- Job: a slider on a robot's fixed base that lets the column turn past a full circle, then stops it.
- Datum: the flat it slides on, at the middle of its travel.
- Guide: a slot 31.4 wide up to 10 mm, then 24.6 wide up to 20 mm. A 43 × 15 mm gate at the middle lets the guide be lowered over the slider.
- A finger, 30 mm wide, pushes it. The finger's underside is 22 mm up, and it sweeps between 209 and 227 mm from an axis that stands 216 mm from the slide line. It pushes the slider up to 108 mm either way, and so swings inward.
- On each side an aluminium 6061-T6 rod, 15.875 mm in diameter, lies on the slide line 10 mm up. Its nose tapers at 15° a side to 14.4 mm, and its tip is 49.4 mm from the middle. The rod has a PTFE film, which lubricates it in the slider.
- After 48 mm of free travel, slider and rod together must absorb about 2,400 J in 60 mm, at an even force. Rods are renewed after a hit.
- Greased; 100 a year.

An even force over the whole stroke wastes none of it, so the slider is a die that squeezes the rod as it is driven along. Two cones of 15° a side lead to a 14.2 mm throat with a 2 mm land. The die needs 198 mm² × 340 MPa × (0.223 × 1.4 + 0.175) = 33 kN, and guide friction brings the push to about 40 kN. A press test must confirm this.

The foot is 31 × 40 × 9.8 mm, too long to leave by the gate. The head is 42 mm wide, so it still catches the finger as that swings inward, and 14 mm thick, so it passes the gate.

At its 24 × 14 mm root, 40 kN on a 9.25 mm lever bends it at 470 MPa. The off-centre push and the notch raise that to about 1,000 MPa by estimate. Hence 42CrMo4, milled, bored from both ends and hardened to 45 HRC, with 2.3 mm fillets at the root.

The model, in build123d:

```python
"""Stop dog. A greased slider with a reducing die that faces both ways. Its lug is wide enough for the finger, which swings inward over the stroke."""

import math
from build123d import *

LEAD_IN = 0.5
DOG_FOOT = (31, 40, 9.8)
DOG_BODY = (24, 20)
DOG_LUG, DOG_LUG_Z, DOG_FILLET = (42, 14, 36), 22.5, 2.286  # the lug's width, thickness and top, its underside, and the radius at its root
GUIDE = (54, 280, 20)
DIE_D, DIE_LAND, DIE_ANGLE, DIE_MOUTH = 14.2, 2, 15, 17  # the throat and its length, the half angle of both cones, and the bore that leads the rod in
X = Vector(1, 0, 0)
Y = Vector(0, 1, 0)
ON = (Align.CENTER, Align.CENTER, Align.MIN)


def facing(normal, x=0, y=0, z=0):
    """The plane through a point that looks along a normal; its x is the piece's x, or its y on a plane across x."""
    return Plane((x, y, z), Y if abs(normal.X) > 0.99 else X, normal)


def turn(points, plane=Plane.XY, curve=(), mode=Mode.ADD):
    """Revolves an outline of (radius, height) about the plane's normal; a smooth curve may close it."""
    with BuildSketch(Plane(plane.origin, plane.x_dir, -plane.y_dir)) as outline:
        with BuildLine():
            if curve:
                Spline(*curve)
                Polyline(curve[-1], *points, curve[0])
            else:
                Polyline(*points, close=True)
        make_face()
    revolve(outline.sketch, Axis(plane.origin, plane.z_dir), mode=mode)


def plate(length, width, thickness, corner, cuts=None):
    """A plate with round corners that stands on z = 0, with what is cut into it."""
    with BuildPart() as part:
        with BuildSketch():
            RectangleRounded(length, width, corner)
        extrude(amount=thickness)
        for feature in (cuts or {}).values():
            feature.cut()
    return part.part


PLATE_CORNER = 3
DOG_END = DOG_FOOT[1] / 2
DIE_SLOPE = 2 * math.tan(math.radians(DIE_ANGLE))
DIE_SIDES = [facing(Y * side, z=GUIDE[2] / 2) for side in (1, -1)]
DIE_OUTLINE = [(DIE_MOUTH / 2 + LEAD_IN, DOG_END), (DIE_MOUTH / 2, DOG_END - LEAD_IN), (DIE_MOUTH / 2, DIE_LAND / 2 + (DIE_MOUTH - DIE_D) / DIE_SLOPE), (DIE_D / 2, DIE_LAND / 2)]

with BuildPart() as part:
    add(plate(*DOG_FOOT, PLATE_CORNER))
    add(plate(DOG_BODY[0], DOG_FOOT[1], DOG_BODY[1], PLATE_CORNER))
    Box(DOG_BODY[0], DOG_LUG[1], DOG_LUG_Z, align=ON)
    fillet(part.edges().filter_by(Axis.X).sort_by_distance((0, 0, DOG_BODY[1]))[:2], DOG_FILLET)
    with BuildSketch(Plane.XY.offset(DOG_LUG_Z)):
        RectangleRounded(*DOG_LUG[:2], PLATE_CORNER)
    extrude(amount=DOG_LUG[2] - DOG_LUG_Z)
    for side in DIE_SIDES:
        turn([(0, DOG_END), *DIE_OUTLINE, (DIE_D / 2, 0), (0, 0)], side, mode=Mode.SUBTRACT)

result = part.part
```
